Two vacuum chambers hang side by side under a robot's stem; a plate ties them together. Please design that plate.

Datum: stem axis x = y = 0, the plate's top face z = 0.

Above sits the stem's foot, 98 across, with a 4 mm long spigot of 29.96. Its four M6 screws come down on an 84 circle at 0°, 90°, 180° and 270°. Four more screws, higher up on a 63 circle at 45°, are driven from below through this plate with a long 5 mm hexagon key.

Below, each chamber is 138 wide and 400 long, centred at x = ±69. Their T-slots lie at x = ±23 and ±115 and take M6 screws from above, at y = ±52.

The plate carries a 20 kg carton: 300 N, plus 60 N m when the arm accelerates. It adds to the arm's load, so keep it light. 300 a year.

The weakest section runs through the stem's axis, where the centre bore and two screw holes leave 98 mm of the 140 mm width. With 60 N m from acceleration and about 150 N × 0.069 m = 10 N m from the hanging load, a thickness of 12 mm gives 70,000 / (98 × 12² / 6) = 30 MPa. That leaves a wide margin in 6061-T6 for repeated lifts, at a mass of 1.4 kg.

The thickness also gives the stem's M6 screws 12 mm of thread in the plate itself, so no nuts are needed underneath, where the chambers lie.

The plate is 312 × 140 mm and reaches past the outer T-slots. A 30 mm bore centres the stem. Four 8 mm holes let the long key through, and eight 6.6 mm holes take the chambers' screws.

The blank is laser cut; the centre bore and the holes are then milled, since the stem's position depends on them.

CAD program (OpenSCAD, mm):

```openscad
// Gripper plate.

$fn = 96;

CLEAR_6 = 6.6;
TOOL_PCD = 63;
STEM_PCD = 84;
STEM_PILOT = 30;
ACCESS = 8;
PLATE_L = 312;
PLATE_W = 140;
PLATE_T = 12;
PLATE_BOLT_Y = 52;
CHAMBER_W = 138;
SLOT_X = 46;
SLOT_SPOTS = [for (i = [-1, 1], j = [-1, 1], k = [-1, 1]) [i * CHAMBER_W / 2 + j * SLOT_X, k * PLATE_BOLT_Y]];
CORNER_R = 2;
eps = 0.01;

function circle_of(pcd, count, first) =
    [for (k = [0 : count - 1]) pcd / 2 * [cos(first + 360 * k / count), sin(first + 360 * k / count)]];

// A plain hole down from each of the given spots.
module bore(d, depth, spots = [[0, 0]]) {
    for (p = spots)
        translate([p.x, p.y, -depth - eps])
            cylinder(d = d, h = depth + 2 * eps);
}

module gripper_plate() {
    difference() {
        translate([0, 0, -PLATE_T])
            linear_extrude(PLATE_T)
                offset(r = CORNER_R)
                    square([PLATE_L - 2 * CORNER_R, PLATE_W - 2 * CORNER_R], center = true);
        bore(STEM_PILOT, PLATE_T);
        bore(6, PLATE_T, circle_of(STEM_PCD, 4, 0));
        bore(ACCESS, PLATE_T, circle_of(TOOL_PCD, 4, 45));
        bore(CLEAR_6, PLATE_T, SLOT_SPOTS);
    }
}

gripper_plate();
```
